- Top of a sheet-metal hood over moving hose lines on a robot's arm.
- The hood's wall is a U, 444 mm wide outside. Measure from the centre of its round rear, radius 222 mm, and from its top edge as z = 0.
- Its straight legs run forward to x = 412. From x = 118 on, their top edge is 3 mm lower.
- An M6 nut sits in each leg at x = 158, z = −21, facing outward.
- A separate front wall, x = 418 to 423, ends about 2 mm below z = 0 and leaves a gap there.
- Toggle clips on the wall reach up to z = −65.
- Must keep falling sawdust out and stay put while the arm swings. Lifted off for hose repairs.
- 1,500 a year.

The lid carries only itself, so it is 2 mm aluminium 5052-H32, laser-cut, bent and powder-coated.

Two rims fold down over the straight legs and hold the lid sideways. They hang 38 mm below its underside, past the nuts and well clear of the clips. They start at x = 122, because a straight bend can't follow the round rear. There the lid lies flat on the wall, flush with its outside. Small notches 4 mm wide free the ends of the bends, and the legs' lower edge leaves room for the bend radius.

The rims stand 445 mm apart inside, which leaves 0.5 mm of play on each side of the wall. At exactly the wall's width, 444 mm, paint and bend errors could make the lid jam.

The notches reach 2.5 mm past the inside of the 3 mm wall, and each would leave a hole of 4 x 2.5 mm for sawdust. So they are filled with sealant after coating, down to 3 mm below the lid's underside, where the legs' edge lies; otherwise a hole of 4 x 3 mm would stay open at the side, between leg and lid. The sealant must cure before the lid goes on, so that it doesn't glue the lid to the wall.

At the front the lid runs on to x = 467, 44 mm past the front wall, as an eave over the gap.

Two screws hold it, one in each rim. Their 6.6 mm holes are drilled in a jig after bending, so that bend errors don't move them off the nuts.

The part in FreeCAD (millimetres):

```python
"""Hood lid. The top of the hood's wall, the brief's z = 0, lies at z = 153 here."""

import math
import FreeCAD as App
import Part
from FreeCAD import Vector

CLEARANCE = {6: 6.6}

TRAY_SHEET = 5
HOOD_RADIUS = 222
HOOD_FRONT = 412
HOOD_HEIGHT = 148
LID_SHEET, LID_EAVE, LID_RIM = 2, 55, (290, 36)  # the rims lap over the wall: length, height
LID_PLAY = 0.5  # between each rim and the wall, for paint and bend errors

r, edge, start, front = HOOD_RADIUS, HOOD_RADIUS + LID_PLAY - LID_SHEET, HOOD_FRONT - LID_RIM[0], HOOD_FRONT + LID_EAVE
radius = LID_SHEET  # inside the bends
under = TRAY_SHEET + HOOD_HEIGHT
top = under + LID_SHEET
pivot = under - radius
bottom = pivot - LID_RIM[1]

# The notches at the ends of the bends are filled with sealant after coating, which isn't drawn
side = [(0, -r), (start - 4, -r), (start - 4, 4 - edge), (start, 4 - edge), (start, -edge), (front, -edge)]
outline = Part.makePolygon([Vector(x, y, under) for x, y in side + [(x, -y) for x, y in side[::-1]]])
back = Part.Arc(Vector(0, r, under), Vector(-r, 0, under), Vector(0, -r, under)).toShape()
plate = Part.Face(Part.Wire(outline.Edges + [back])).extrude(Vector(0, 0, LID_SHEET))


def bend_point(distance, angle):
    """A point of the bend's section, at a distance from its axis."""
    a = math.radians(angle)
    return Vector(start, edge + distance * math.cos(a), pivot + distance * math.sin(a))


# A bend and its rim, as one section along x
outer = radius + LID_SHEET
inner_low = Vector(start, edge + radius, bottom)
outer_low = Vector(start, edge + outer, bottom)
section = Part.Wire([
    Part.LineSegment(inner_low, outer_low).toShape(),
    Part.LineSegment(outer_low, bend_point(outer, 0)).toShape(),
    Part.Arc(bend_point(outer, 0), bend_point(outer, 45), bend_point(outer, 90)).toShape(),
    Part.LineSegment(Vector(start, edge, top), Vector(start, edge, under)).toShape(),
    Part.Arc(bend_point(radius, 90), bend_point(radius, 45), bend_point(radius, 0)).toShape(),
    Part.LineSegment(bend_point(radius, 0), inner_low).toShape(),
])
rim = Part.Face(section).extrude(Vector(front - start, 0, 0))
corners = [e for e in rim.Edges if abs(e.CenterOfMass.z - bottom) < 1e-4 and abs(e.Length - LID_SHEET) < 1e-4]
rim = rim.makeFillet(6, corners)

lid = plate.multiFuse([rim, rim.mirror(Vector(0, 0, 0), Vector(0, 1, 0))]).removeSplitter()

# The screw holes, through both rims
reach = edge + outer + 1
holes = Part.makeCylinder(CLEARANCE[6] / 2, 2 * reach, Vector(HOOD_FRONT - LID_RIM[0] + 36, -reach, HOOD_HEIGHT - 16), Vector(0, 1, 0))

result = lid.cut(holes)
Part.show(result)
```
